Water has to reach six nozzles spread along a washing robot's brush.

- The part lies against the outer side of the brush hood's front wall, which is 1.2 mm thick.
- Six nozzles and one feed valve come through 10.2 mm holes in that wall, on one level line: valve at 0, nozzles at ±75, ±225 and ±375 mm.
- All have G1/8 male threads, 7 mm long from their shoulders.
- Supply up to 6 bar; each nozzle passes 1 l/min at 3 bar.
- A rubber skirt's clamping strip ends 10 mm below the line of holes.
- The wall is 978 mm wide. Outdoors, hose water.
- 200 a year.

A round pipe would need a boss at every port and would rock on the wall. A 6063 extrusion gives a flat back and the water way in one section. It is sawn to 880 mm, drilled and tapped in a jig, and anodised.

The section is 15 mm high, so it clears the skirt's strip by 2.5 mm. The flat lies 10 mm from the bore's axis, which leaves 5.6 mm of metal for the port threads. Nozzles and valve screw in through the wall and clamp the bar to it.

The 8.8 mm bore is also the drill size for G1/8, so the ends are tapped directly and plugged. Fed from the middle, each half carries 3 l/min at 0.8 m/s, slow enough to feed the nozzles evenly. At 6 bar the 3.1 mm wall sees under 2 MPa.

The part in FreeCAD (millimetres):

```python
"""Spray bar. Runs along z, with its flat back toward +x; all ports are G1/8."""

import math
import FreeCAD as App
import Part
from FreeCAD import Vector

G18 = 9.728  # ISO 228 pipe thread: diameter
PORT_DRILL = 8.8
BAR_TAP = (7, 10)
BAR_DRILL_DEEP = 8.5
BAR_L = 880
BAR_D = 15
BAR_OUT = 10
BAR_FILLET = 0.8
NOZZLE_X = (-375, -225, -75, 75, 225, 375)
X = Vector(1, 0, 0)
Z = Vector(0, 0, 1)
SIDES = (1, -1)  # left, right


def drill_point(d):
    return d / 2 / math.tan(math.radians(59))


def tapped(at, way, d, depth, core, deep):
    """Cutters for a blind tapped hole that runs from a point along way."""
    return [
        Part.makeCylinder(d / 2, depth, at, way),
        Part.makeCylinder(core / 2, deep, at, way),
        Part.makeCone(core / 2, 0, drill_point(core), at + way * deep, way),
    ]


def spray_bar_section():
    z = -BAR_L / 2
    r = BAR_D / 2
    f = BAR_FILLET
    c = f * (1 - math.sqrt(0.5))
    edges = [
        Part.Arc(Vector(0, r, z), Vector(-r, 0, z), Vector(0, -r, z)).toShape(),
        Part.LineSegment(Vector(0, -r, z), Vector(BAR_OUT - f, -r, z)).toShape(),
        Part.Arc(Vector(BAR_OUT - f, -r, z), Vector(BAR_OUT - c, -r + c, z), Vector(BAR_OUT, -r + f, z)).toShape(),
        Part.LineSegment(Vector(BAR_OUT, -r + f, z), Vector(BAR_OUT, r - f, z)).toShape(),
        Part.Arc(Vector(BAR_OUT, r - f, z), Vector(BAR_OUT - c, r - c, z), Vector(BAR_OUT - f, r, z)).toShape(),
        Part.LineSegment(Vector(BAR_OUT - f, r, z), Vector(0, r, z)).toShape(),
    ]
    return Part.Face(Part.Wire(edges))


bar = spray_bar_section().extrude(Z * BAR_L)
bar = bar.cut(Part.makeCylinder(PORT_DRILL / 2, BAR_L, Vector(0, 0, -BAR_L / 2)))
for z in (0, *NOZZLE_X):
    for cutter in tapped(Vector(BAR_OUT, 0, z), -X, G18, BAR_TAP[0], PORT_DRILL, BAR_DRILL_DEEP):
        bar = bar.cut(cutter)
for s in SIDES:
    bar = bar.cut(Part.makeCylinder(G18 / 2, BAR_TAP[1], Vector(0, 0, s * BAR_L / 2), Z * -s))

result = bar.removeSplitter()
Part.show(result)
```
